Two of these hold a built-in oven in its kitchen cabinet, one on each side. The fitter drives wood screws through them into the front edges of the cabinet's side boards.

- Datum: the casing side's outer face, the front frame's face, and the niche's floor.
- Casing screws, 3.5 mm, on both sides: 11 mm behind the frame's face, at heights 82, 442, 502 and 542.
- The cabinet's front edge lies 17 mm in front of the frame's face. The middle of the board is 16 mm out from the casing.
- Only 2 mm is free between the cabinet's edge and the control panel, which begins at height 483.
- The oven's front covers 22.5 mm beyond the casing.
- The fitter reaches the wood screws with the door open, so below height 477.
- Load: about 100 N forwards, when the open door is leaned on.
- One tool for both sides; 200,000 a year.

An angle does the job: one leg lies on the casing, the other on the cabinet's edge. It is 1 mm DC01, pierced and folded in a progressive die. The 1 mm leg fits the 2 mm gap behind the control panel. It is painted black because it shows when the door is open.

The casing's four screws aren't symmetrical in height. I pierce six holes instead, at 130, 190 and 230 mm above and below the strip's middle. Turned end for end, the same strip then fits the other side, and two holes stay empty.

The outer leg is 22 mm wide and stays hidden behind the front. Its two 4.5 mm holes lie 16 mm out and 150 mm either side of the middle, at heights 162 and 462, both within reach behind the open door. The strip is 530 mm long.

CAD program (OpenSCAD, mm):

```openscad
/*
Mounting strip, drawn as the right-hand one seen from the front. The origin lies on the casing's outer face,
level with the front frame's face, at the strip's middle: 312 above the niche's floor.
*/

$fn = 96;

FRONT = -40;
STOUT = 1;
SIDE = 275;
FLANGE = 20;
CABINET_Y = FRONT + 23;  // the cabinet's face; the open door's lower edge swings back to 1.5 short of it
STRIP_H = 530;
STRIP_W = 22;
STRIP_HOLES = [130, 190, 230];
CABINET_X = 291;  // in the middle of the side boards of a standard 600 carcass
CABINET_HOLES = 150;
CLEAR = 4;
SIDES = [-1, 1];
SCREW_Y = 11;

function arc(centre, r, from, to, steps = $fn / 4) =
    [for (i = [0:steps]) let (a = from + (to - from) * i / steps) centre + r * [cos(a), sin(a)]];

module hole(d, reach = 6) {
    cylinder(d = d, h = 2 * reach, center = true);
}

module profile() {
    bend = [2 * STOUT, CABINET_Y + STOUT];
    polygon(concat(
        [[0, FLANGE - 1]],
        arc(bend, 2 * STOUT, 180, 270),
        [[STRIP_W, CABINET_Y - STOUT], [STRIP_W, CABINET_Y]],
        arc(bend, STOUT, 270, 180),
        [[STOUT, FLANGE - 1]]
    ));
}

module strip() {
    difference() {
        linear_extrude(height = STRIP_H, center = true) profile();

        for (s = SIDES, z = STRIP_HOLES)
            translate([0, SCREW_Y, s * z]) rotate([0, 90, 0]) hole(CLEAR);

        // for the cabinet's screws
        for (s = SIDES)
            translate([CABINET_X - SIDE, CABINET_Y, s * CABINET_HOLES]) rotate([90, 0, 0]) hole(4.5);
    }
}

strip();
```
